This small screw locks a position switch in its slot by pulling the switch's plastic case up against the slot's lips, which a steel plate bridges from above. Count depths from the plate's top face: the plate is 0.4 mm thick with a 2.2 mm hole; the case, of glass-filled nylon, begins at 0.6 mm and is tapped M2x0.4 down to 4.3 mm, and its blind hole ends at 4.9 mm. The slot under the plate is 4.7 mm wide. Other parts stand 3.5 mm from the screw's axis on both sides. It should clamp with about 250 N, be set with a small key from above, and be undone whenever the switch is moved. 40,000 a year.

For 250 N an M2 screw needs about 0.2 × 0.002 × 250 = 0.1 N m. Its stress area of 2.07 mm² then carries 121 MPa, which stainless 304 bears.

The plastic thread is the weaker side, so I use nearly all of its depth. A 3.7 mm shank puts 3.1 mm into the case, 2.7 mm of it at full thread above the tip's chamfer. At the screw's crests the nylon fills 7/8 of that length, so it carries about 250 / (0.875 × π × 2 × 2.7) = 17 MPa in shear. It still ends 0.6 mm above the last tapped turn, so the screw clamps before it runs out of thread.

The head is 6 mm across: wider than the 4.7 mm slot, so the thin plate is backed over its lips, and 0.5 mm clear of the parts beside it. It is 1.4 mm high, with a 1.5 mm hexagon socket 0.9 mm deep. Heading forms head and socket from wire without chips, and the thread is rolled.

CAD program (FreeCAD, mm):

```python
"""Switch screw."""

import math

import FreeCAD as App
import Part
from FreeCAD import Vector

EDGE = 0.4
LOCK_HEAD_D = 6
LOCK_HEAD_H = 1.4
LOCK_KEY = 1.5
LOCK_SOCKET_L = 0.9
LOCK_D = 2
LOCK_L = 3.7


def half_section(*corners):
    """The face to revolve, from its corners as (diameter, length)."""
    points = [Vector(d / 2, 0, z) for d, z in corners]
    return Part.Face(Part.makePolygon(points + points[:1]))


screw = half_section(
    (0, -LOCK_L), (LOCK_D - 1.5 * EDGE, -LOCK_L), (LOCK_D, EDGE - LOCK_L), (LOCK_D, 0), (LOCK_HEAD_D, 0),
    (LOCK_HEAD_D, LOCK_HEAD_H - EDGE), (LOCK_HEAD_D - 2 * EDGE, LOCK_HEAD_H), (0, LOCK_HEAD_H)
).revolve(Vector(0, 0, 0), Vector(0, 0, 1), 360)

key_r = LOCK_KEY / 2 / math.cos(math.pi / 6)
key_points = [
    Vector(key_r * math.cos(i * math.pi / 3), key_r * math.sin(i * math.pi / 3), LOCK_HEAD_H)
    for i in range(6)
]
socket = Part.Face(Part.makePolygon(key_points + key_points[:1])).extrude(Vector(0, 0, -LOCK_SOCKET_L))

result = screw.cut(socket)
Part.show(result)
```
